It carries syringe, plunger drive and needle support up and down in a sampler, over a hot inlet. 1,000 a year. Millimetres from the deck under the carousel's axis (x right, y back, z up), parked.

- 8 mm guide rod (37, 106), wrapped bushes 10 x 8, 8 long; 6 mm rod (8, 107.5) against turning.
- Buffers at z 47 and 319; travel 115 down, 2 up.
- T5 belt: x -3.8, y 106, 43 N peak.
- Syringe holder on y 98.6: 3 mm pegs x 19, z 171, 207; screws x 25.5, z 171, 198.
- Plunger: 3 mm rod (23, 95.2), stops z 217, 312.8; idler stud M3 y 87, z 222; motor screws x 27.5, z 322.5, 343.
- Needle support: 3 mm rod (38, 72.5), removable forward; sleeve neck 4.3, z 180.2 to 184; guide screw z 308; 2.4 mm blade back to y 97.4.
- Magnets (x, z): 4 mm (24, 333), 10 mm (22, 300). Vial sensor (31.7, 249.5). Cable clamp (-11.5, 309). Board screws y 92, z 238, 274.

So many seats in fixed relation call for one moulding. PPS-GF40 is stiff and stands the inlet's heat. The bores for bushes, rods, sleeve and stud are finished after moulding.

The buffers and the travel set the height along the guide rod at 155 mm, from z 162 to 317. I put the two bushes at its ends, 147 mm apart between centres. The belt pulls 40.8 mm beside the rod, so at 43 N each bush takes 43 x 40.8 / 147 = 12 N.

A 2 mm web carries the holder in front and ribs and bosses behind. A spine 7.1 mm wide, hollowed from behind, stiffens it and holds the idler's stud. Two shelves hold the bushes, and round the guide rod they are 8 mm thick, as long as the bushes. At 4.2 mm, which is enough round the second rod, 3.8 mm of each bush would stand free, and a wrapped bush is slit and keeps its bore only where a housing closes it. The bore takes out the thick middle of each seat, where a void would lie. The bushes come within 0.4 mm of the web, so the web stays whole in front of them, and there the spine is hollowed from the front instead. The upper shelf also has the 6.4 mm hole for the second rod, and stays 4.2 mm thick there: at the bottom of its travel it is 3.3 mm above that rod's lower seat, and 3.8 mm more would strike it.

A moulded jaw takes three of the belt's teeth. The fork for the sleeve is open to the front, so the needle support comes out forwards once its guide is unscrewed and the sleeve drawn down. Its blade runs in a channel 2.7 mm wide in the spine.

The model, in build123d:

```python
"""Carriage."""

import math
from functools import cache
from build123d import *

FINE_DRAFT = 0.6
TOWER_W = 100
BOSS_AT = (-16.5, 130.5)
NEEDLE_X = 25.5
SUPPORT = (38, 72.5)
SUPPORT_STROKE = 41
SHOE_Z = 83
SHOE_T = 3.4
SHOE_LIFT = 8
SUPPORT_Z = SHOE_Z + SHOE_LIFT
SLEEVE_NECK = 4.3
FORK_Z = 180.2
FORK_T = 3.8
FLAG_TOP = 253
FLAG_T = 7
GUIDE_SCREW = (SUPPORT[0], 308)
GUIDE_Z = FLAG_TOP + SUPPORT_STROKE
SLIP = 0.05
SUPPORT_PINS = [(SUPPORT[0], SUPPORT_Z + SHOE_T / 2), (SUPPORT[0], FLAG_TOP - FLAG_T / 2)]
CHANNEL_W = 2.7
CHANNEL_Z = (FLAG_TOP - FLAG_T - 1, GUIDE_Z + 1)
VIAL_SENSOR_AT = (31.7, SUPPORT_PINS[1][1])
VIAL_SENSOR = (4.5, 6, 7.4)
HOLDER_SCREWS = [(NEEDLE_X, 171), (NEEDLE_X, 198)]
PEG_D, HOLDER_PEGS = 3, [(19, 171), (19, 207)]
CAR_LOW, CAR_TOP, SHELF_T = 162, 317, 4.2
WEB_Y, WEB_BACK, WEB_LEFT = 98.6, 100.6, 15.6
SPINE_X, SPINE_RIGHT, SPINE_Y = 34.3, 41.4, 78.5
SPINE_PANELS = ((186, 214.5), (217, 242.5))  # sunk in its front: from z, to z
ROD_AT = (37, 106)
BUSH_D = 10
BUSH_L = 8
STAY_AT = (8, 107.5)
STAY_HOLE = 6.4
CLAMP_Z, CLAMP_SCREW = (293, 311), (-11, 302)
HOME_MAGNET, EAR_RIBS, BOSSES_Y, LEAD_Z = (24, 333), (21.2, 29.7), 107, 282
PILOTS, BOSSES = {2.2: 1.95, 2.9: 2.4}, {2.2: 5.2, 2.9: 6.2}  # for thread-cutting screws in glass-filled PPS
PARK_AT = (22, 300)
PARK_Y = 110.4
PARK_MAGNET = (10, 3)
MOTOR_AT = (BOSS_AT[0], 133)
PULLEY_TEETH = 16
T5 = dict(pitch=5, back=0.58, land=0.42, tooth=1.2, root=2.65, tip=1.8, wide=6, span=260)
BELT_Y = 106
GT2 = dict(pitch=2, back=0.38, land=0.25, tooth=0.72, root=1.2, tip=0.6, wide=3, span=109)
PLUNGER_MOTOR_AT = (87, 331)
PLUNGER_MOTOR_X = 19
PLUNGER_IDLER_AT = (PLUNGER_MOTOR_AT[0], PLUNGER_MOTOR_AT[1] - GT2["span"])
STUD_FACE = SPINE_X + 0.4
MOUNT_SCREWS = [(27.5, 322.5), (27.5, 343)]
PLUNGER_ROD_AT, PLUNGER_ROD_D = (23, 95.2), 3
CARRIER_LOW, CARRIER_X, CARRIER_LEFT = 217, 28.6, 19.6
FRAME_WEB = 113.6
RIDER_EDGES, RIDER_SCREWS = (79, 98, 232, 312), [(92, 238), (92, 274)]  # the board on the carriage
RIDING_CLAMP = (-11.5, 309)
RIDING_SEAT = 92
AXES = {"x": Vector(1, 0, 0), "y": Vector(0, 1, 0), "z": Vector(0, 0, 1)}


def plane(axis, at):
    return {"x": Plane.YZ.offset(at), "y": Plane.XZ.offset(-at), "z": Plane.XY.offset(at)}[axis]


def poly(*corners, r=0):
    """Corners are (u, v), rounded by r, or (u, v, radius)."""
    with BuildSketch() as outline:
        turn = sum(a[0] * b[1] - a[1] * b[0] for a, b in zip(corners, corners[1:] + corners[:1]))
        Polygon(*[c[:2] for c in (corners if turn > 0 else corners[::-1])], align=None)
        for u, v, radius in [(*c, r)[:3] for c in corners]:
            if radius:
                fillet(outline.vertices().sort_by_distance((u, v, 0))[0], radius)
    return outline.sketch


def rect(u0, u1, v0, v1, r=0):
    return poly((u0, v0), (u1, v0), (u1, v1), (u0, v1), r=r)


def rects(wide, high, *centres):
    with BuildSketch() as outline:
        with Locations(*centres):
            Rectangle(wide, high)
    return outline.sketch


def discs(d, *centres):
    with BuildSketch() as outline:
        with Locations(*(centres or [(0, 0)])):
            Circle(d / 2)
    return outline.sketch


def slot(a, b, wide):
    with BuildSketch() as outline:
        with Locations(((a[0] + b[0]) / 2, (a[1] + b[1]) / 2)):
            SlotCenterToCenter(math.dist(a, b), wide, rotation=math.degrees(math.atan2(b[1] - a[1], b[0] - a[0])))
    return outline.sketch


def pad(sketch, axis, start, end, taper=0, mode=Mode.ADD):
    """Extrudes a sketch along an axis. With a taper, it narrows by that angle from start to end."""
    way = AXES[axis] * (1 if end > start else -1)
    prisms = [Solid.extrude(face, way * abs(end - start)) for face in (plane(axis, start) * sketch).faces()]
    if taper:
        neutral = Plane(AXES[axis] * start, z_dir=way)
        prisms = [p.draft([f for f in p.faces() if abs(f.normal_at().dot(way)) < 0.5], neutral, taper) for p in prisms]
    add(prisms, mode=mode)


def cut(sketch, axis, start, end, taper=0):
    pad(sketch, axis, start, end, taper, Mode.SUBTRACT)


def keep(sketch, axis, start, end, taper=0):
    pad(sketch, axis, start, end, taper, Mode.INTERSECT)


def tapped(d, centres, axis, mouth, depth, core=None):
    """Threaded holes; a blind one has its core hole three pitches deeper. depth is signed."""
    cut(discs(d, *centres), axis, mouth, mouth + depth)
    if core:
        cut(discs(core, *centres), axis, mouth, mouth + depth + math.copysign(3 * (d - core), depth))


def rib(outline, across, axis, start, end):
    """A rib or shelf: its outline seen along z, between two heights, with draft along the axis."""
    with BuildPart(mode=Mode.PRIVATE) as shelf:
        pad(outline, "z", across[0], across[1])
        keep(rect(-TOWER_W, 2 * TOWER_W, *across), axis, start, end, FINE_DRAFT)
    add(shelf.part)


def pitch_radius(belt):
    return PULLEY_TEETH * belt["pitch"] / (2 * math.pi)


def jaw_outline(belt, face, way, first, low, high, thick, play=0.1):
    """A jaw that meshes with a belt's teeth: face is the belt's land, way points into the jaw, first is a tooth's middle, play is that at each flank."""
    pitch, deep, root, tip, corners = belt["pitch"], belt["tooth"] + 0.05, belt["root"] / 2 + play, belt["tip"] / 2 + play, []
    start = first + pitch * math.ceil((low + pitch / 2 - first) / pitch)
    for k in range(int((high - start - pitch / 2) / pitch) + 1):
        v = start + k * pitch
        corners += [(face, v - root), (face + way * deep, v - tip), (face + way * deep, v + tip), (face, v + root)]
    low, high = corners[0][1] - 0.3 * pitch, corners[-1][1] + 0.3 * pitch
    return poly((face, low), *corners, (face, high), (face + way * thick, high), (face + way * thick, low))


CLAMP_BACK = BELT_Y + T5["wide"] / 2 + 0.2


@cache
def carriage_form():
    """Web and spine."""
    right, wing = ROD_AT[0] + 6.7, CLAMP_SCREW[0] - 4
    ear = [(MOUNT_SCREWS[0][0] + 3.4, CAR_TOP), (MOUNT_SCREWS[0][0] + 3.4, 348, 2), (PLUNGER_MOTOR_X + 1, 348, 2), (PLUNGER_MOTOR_X + 1, CAR_TOP)]
    with BuildPart() as form:
        pad(poly((WEB_LEFT, CAR_LOW), (right, CAR_LOW), (right, CAR_TOP), *ear, (wing, CAR_TOP, 2), (wing, CLAMP_Z[0] - 1, 2), (WEB_LEFT, 280)), "y", WEB_BACK, WEB_Y)
        pad(rect(SPINE_X, SPINE_RIGHT, CAR_LOW, CAR_TOP), "y", WEB_Y, SPINE_Y, FINE_DRAFT)
    return form.part


def carriage_room():
    with BuildPart() as room:
        for low, high in ((CAR_LOW + BUSH_L, CHANNEL_Z[0] - 2.2), (CHANNEL_Z[1] + 2.2, CAR_TOP - BUSH_L)):
            pad(rect(SPINE_X + 2.5, TOWER_W / 2, low, high), "y", WEB_BACK, SPINE_Y + 2.2, FINE_DRAFT)
        add(carriage_form(), mode=Mode.INTERSECT)
    return room.part


def carriage_pins():
    """Pilot holes for the screws that come from the front."""
    with BuildPart() as pins:
        pad(discs(PILOTS[2.9], *HOLDER_SCREWS, *MOUNT_SCREWS), "y", WEB_Y, BOSSES_Y, -FINE_DRAFT)
        pad(discs(PILOTS[2.9], GUIDE_SCREW), "y", SPINE_Y + 8.5, SPINE_Y, -FINE_DRAFT)  # cored from the front
    return pins.part


@cache
def carriage_moulding():
    (x, y), strand, floor = ROD_AT, MOTOR_AT[0] + pitch_radius(T5), BELT_Y - T5["wide"] / 2 - 0.1
    with BuildPart() as carriage:
        add(carriage_form())
        add(carriage_room(), mode=Mode.SUBTRACT)
        for low in (CAR_LOW, CAR_TOP - BUSH_L):  # at the bushes the spine is hollowed from the front, and the web stays whole
            cut(rect(SPINE_X + 2.5, TOWER_W / 2, low + 2.2, low + BUSH_L - 2.2), "y", SPINE_Y, WEB_Y, FINE_DRAFT)
        # behind: shelves for the bushes and the stay rod, belt jaws, screw bosses
        for left, low, thick in ((x - 6.7, CAR_LOW, BUSH_L), (x - 6.7, CAR_TOP - BUSH_L, BUSH_L), (STAY_AT[0] - 5.5, CAR_TOP - SHELF_T, SHELF_T)):
            rib(poly((left, WEB_BACK), (x + 6.7, WEB_BACK), (x + 6.5, y + 3.5), (x + 3.3, y + 6.7), (left + 3.4, y + 6.7), (left + 0.2, y + 3.5)), (low, low + thick), "y", WEB_BACK, FRAME_WEB)
        (u, v), (d, thick) = PARK_AT, PARK_MAGNET  # the upper shelf passes the frame's magnet
        cut(poly((u - 7, PARK_Y), (u + 7, PARK_Y), (u + 8, FRAME_WEB), (u - 8, FRAME_WEB)), "z", CAR_TOP - SHELF_T, CAR_TOP)
        pad(discs(d + 3.4, PARK_AT), "y", WEB_BACK, PARK_Y, FINE_DRAFT)
        for u, low in zip(EAR_RIBS, (v, CAR_TOP - 1)):  # two ribs carry the plunger motor's ear
            pad(rect(u - 1, u + 1, low, MOUNT_SCREWS[1][1] + 2), "y", WEB_BACK, BOSSES_Y, FINE_DRAFT)
        cut(discs(d + 0.1, PARK_AT), "y", PARK_Y, PARK_Y - thick)
        cut(discs(d - 1.4, PARK_AT), "y", PARK_Y - thick, WEB_BACK, FINE_DRAFT)
        pad(rect(strand - 4, strand + 3, *CLAMP_Z), "y", WEB_BACK, floor)
        pad(rect(strand + T5["back"], strand + 3, *CLAMP_Z), "y", floor, CLAMP_BACK, FINE_DRAFT)
        pad(jaw_outline(T5, strand - T5["land"], -1, MOTOR_AT[1] + T5["pitch"] / 2, *CLAMP_Z, 3.5), "y", floor, CLAMP_BACK, FINE_DRAFT)
        pad(discs(BOSSES[2.2], CLAMP_SCREW), "y", WEB_BACK, CLAMP_BACK, FINE_DRAFT)
        cut(discs(PILOTS[2.2], CLAMP_SCREW), "y", CLAMP_BACK, CLAMP_BACK - 7, FINE_DRAFT)
        pad(discs(BOSSES[2.9], *HOLDER_SCREWS, *MOUNT_SCREWS), "y", WEB_BACK, BOSSES_Y, FINE_DRAFT)
        pad(discs(6.6, HOME_MAGNET), "y", WEB_BACK, 108.5, FINE_DRAFT)
        cut(discs(4.1, HOME_MAGNET), "y", 108.5, 106.5)
        cut(discs(3, HOME_MAGNET), "y", 106.5, WEB_BACK, FINE_DRAFT)
        pad(discs(BOSSES[2.9], GUIDE_SCREW), "y", SPINE_Y + 2, SPINE_Y + 8.5, FINE_DRAFT)
        add(carriage_pins(), mode=Mode.SUBTRACT)
        u, v = PLUNGER_IDLER_AT  # the flat for the idler's washer runs out to the front
        cut(poly((SPINE_Y, v - 3.9), (u + 3.7, v - 3.7), (u + 3.7, v + 3.7), (SPINE_Y, v + 3.9)), "x", SPINE_X, STUD_FACE)
        for low, high in SPINE_PANELS:
            cut(rect(SPINE_X + 1.5, SPINE_RIGHT - 1.3, low, high, r=0.8), "y", SPINE_Y, SPINE_Y + 0.6, 10)
        # through the web: a hole and a slot for the holder's pegs, the vial sensor's seat, and a notch for its lead
        low, (u, v) = HOLDER_PEGS
        cut(discs(PEG_D + SLIP, low) + slot((u, v - 0.3), (u, v + 0.3), PEG_D + SLIP), "y", WEB_BACK, WEB_Y)
        cut(rects(VIAL_SENSOR[0] + 0.1, VIAL_SENSOR[1] + 0.1, VIAL_SENSOR_AT) + slot((0, LEAD_Z), (WEB_LEFT + 2, LEAD_Z), 2.4), "y", WEB_BACK, WEB_Y)
        # in front: the channel for the flag's blade, and the boss for the flat cable's clamp
        cut(rect(SUPPORT[0] - CHANNEL_W / 2, SUPPORT[0] + CHANNEL_W / 2, *CHANNEL_Z), "y", WEB_Y, SPINE_Y, -FINE_DRAFT)
        pad(discs(BOSSES[2.9], RIDING_CLAMP), "y", WEB_Y, RIDING_SEAT, FINE_DRAFT)
        cut(discs(PILOTS[2.9], RIDING_CLAMP), "y", WEB_Y, RIDING_SEAT, -FINE_DRAFT)
        # the board's rib, shelves for the plunger rod, the finger tab, the fork for the sleeve
        pad(rect(WEB_LEFT, CARRIER_LEFT - 0.4, RIDER_EDGES[2], RIDER_SCREWS[1][1] + 5), "y", WEB_Y, 88, FINE_DRAFT)
        for low, high in ((CARRIER_LOW - 3, CARRIER_LOW), (CAR_TOP - SHELF_T, CAR_TOP)):
            pad(rect(CARRIER_LEFT - 0.4, CARRIER_X, low, high), "y", WEB_Y, PLUNGER_ROD_AT[1] - 3.1, FINE_DRAFT)
        pad(rect(SPINE_X - 1.7, SPINE_X + 0.6, 191.5, 199.5), "y", WEB_Y, 67, FINE_DRAFT)
        pad(rect(SUPPORT[0] - 3.4, SUPPORT[0] + 3.1, FORK_Z, FORK_Z + FORK_T), "y", SPINE_Y, SUPPORT[1] - 3.2, FINE_DRAFT)
        u, v = SUPPORT  # the rod passes the fork's mouth; the sleeve, let up by its spring, does not
        cut(poly((u - 1.75, v), (u + 1.75, v), (u + 1.8, v - 1.6), (u + 2.2, v - 3.3), (u - 2.2, v - 3.3), (u - 1.8, v - 1.6)), "z", FORK_Z - 1, FORK_Z + FORK_T + 1)
    return carriage.part


with BuildPart() as carriage:
    add(carriage_moulding())
    for low in (CAR_LOW, CAR_TOP - BUSH_L):
        cut(discs(BUSH_D, ROD_AT), "z", low, low + BUSH_L)
    cut(discs(STAY_HOLE, STAY_AT), "z", CAR_TOP - SHELF_T, CAR_TOP)
    cut(discs(PLUNGER_ROD_D + SLIP, PLUNGER_ROD_AT), "z", CARRIER_LOW - 3, CAR_TOP)
    cut(discs(SLEEVE_NECK + 0.1, SUPPORT), "z", FORK_Z, FORK_Z + FORK_T)
    cut(discs(3.1, PLUNGER_IDLER_AT), "x", SPINE_X, SPINE_RIGHT)
    tapped(2, RIDER_SCREWS, "x", WEB_LEFT, CARRIER_LEFT - WEB_LEFT)

result = carriage.part
```
